Closes one side of a drone's hull and comes off for service. Heights are from the belly, widths from the middle of the side, in mm.
- Opening: corner blocks with faces at ±54.5; floor top at 2, roof underside at 48.5.
- Screw lands on the blocks, from ±47.5 outward, with M2 threads at ±51, heights 10 and 33.5.
- Foam strips 1.5 thick lie on the floor and under the roof. The wall's edges should squeeze them to 1.
- In the middle, at height 24.5, one side carries an antenna jack and the other a push button. Both have a 6.35 thread with a flat 2.7 from the axis, and must not turn when tightened.
- A thumb presses the button with 20 N.
- Used outdoors in drizzle. Two per aircraft, 300 a year.

One panel can serve both sides, because the jack and the button share a thread. I cut a 6.5 mm hole with a flat 2.8 mm from its axis; the flat stops either of them from turning.

The panel is 108.5 x 44.5 mm. That leaves 0.25 mm to each block and 1 mm above and below, which squeezes the foam as asked. The corners have a 2 mm radius.

It is 1.5 mm 6061 aluminium, cut by laser and countersunk in a jig. An M2 countersink goes 1.04 mm deep, so a 1 mm sheet would have no metal left under the head. Treated as a strip held at its screws, 102 mm apart, the panel bends about 0.5 mm under the 20 N thumb, with 36 MPa beside the hole. That is stiff enough for a button.

The model, in build123d:

```python
"""Side wall."""

from functools import cache
from build123d import *

CLEAR = {2: 2.4, 2.5: 2.9, 3: 3.4, 4: 4.5}  # clearance holes, by thread
SUNK = 2.24  # ISO 10642 head, in diameters
SMA_HOLE = 6.5
SMA_HOLE_FLAT = 2.8
HULL_H = 50
FLOOR_T = 2
DECK_T = 1.5
WALL_T = 1.5
SEAM = 0.25
POST_EDGE = 54.5
WALL_SCREW_X = 51
WALL_SCREW_Z = (10, 33.5)
WALL_CORNER = 2
SEAL_GAP = 1
PORT_Z = 24.5
DOWN = (Align.CENTER, Align.CENTER, Align.MAX)
CUT = Mode.SUBTRACT


def at_z(points, z):
    return [(x, y, z) for x, y in points]


def bore(d, depth):
    Cylinder(d / 2, depth, align=DOWN, mode=CUT)


def countersunk(d, depth):
    bore(CLEAR[d], depth)
    Cone(CLEAR[d] / 2, SUNK * d / 2, (SUNK * d - CLEAR[d]) / 2, align=DOWN, mode=CUT)


def d_hole():
    """For an SMA bulkhead: its flat keeps the jack from turning."""
    with BuildSketch() as hole:
        Circle(SMA_HOLE / 2)
        with Locations((SMA_HOLE_FLAT + SMA_HOLE / 2, 0)):
            Rectangle(SMA_HOLE, SMA_HOLE, mode=CUT)
    return hole.sketch


WALL_SCREWS = [(x, z) for x in (-WALL_SCREW_X, WALL_SCREW_X) for z in WALL_SCREW_Z]
WALL_L, WALL_Z = 2 * (POST_EDGE - SEAM), (FLOOR_T + SEAL_GAP, HULL_H - DECK_T - SEAL_GAP)


def wall(holes=(), ports=()):
    """A wall lying flat, outer face up; y is its height over the belly."""
    port = d_hole()
    with BuildPart() as panel:
        with BuildSketch():
            with Locations((0, sum(WALL_Z) / 2)):
                RectangleRounded(WALL_L, WALL_Z[1] - WALL_Z[0], WALL_CORNER)
            for x, y, d in holes:
                with Locations((x, y)):
                    Circle(d / 2, mode=CUT)
            for x in ports:
                with Locations((x, PORT_Z)):
                    add(port, mode=CUT)
        extrude(amount=WALL_T)
        with Locations(*at_z(WALL_SCREWS, WALL_T)):
            countersunk(2, WALL_T)
    return panel.part


@cache
def make_side_wall():
    return wall(ports=[0])


result = make_side_wall()
```
